- Closes the gap between a robot's tool flange and the light ring behind it, against dust and splashes (IP54).
- The flange is Ø85 with a flat underside. The light ring's top face runs from Ø80.8 to Ø85.6.
- The faces stand 1.4 mm apart.
- The flange is carried by a force sensor alone, and the light ring is fixed to the housing. Any stiffness across this gap falsifies the reading, so the seal must be as soft as possible.
- The flange moves only by the sensor's small deflection; nothing rotates here.
- It is fitted before the flange goes on and must stay in place meanwhile.
- 500 a year.

A rubber ring would seal this gap but would also carry load past the sensor. I use soft closed-cell foam, 2 mm thick. In the 1.4 mm gap it is squeezed by 30%, enough to keep touching both faces while the flange moves.

A narrow band keeps the force low. It runs from Ø80 to Ø84.8, so it is 2.4 mm wide and ends 0.1 mm inside the flange's edge. From the side it shows as a thin line in the gap. Its inner edge overhangs the light ring's face by 0.4 mm, which does no harm.

A flat ring of one thickness is cut from self-adhesive sheet with a steel-rule die. The adhesive holds it on the light ring until the flange is screwed down.

CAD program (CadQuery, mm):

```python
"""Bezel gasket."""

import cadquery as cq

BEZEL_D = 85
GASKET_T = 2
GASKET_W = 2.5

result = (
    cq.Workplane("XY")
    .circle(BEZEL_D / 2 - 0.1)
    .circle(BEZEL_D / 2 - GASKET_W)
    .extrude(GASKET_T)
)
```
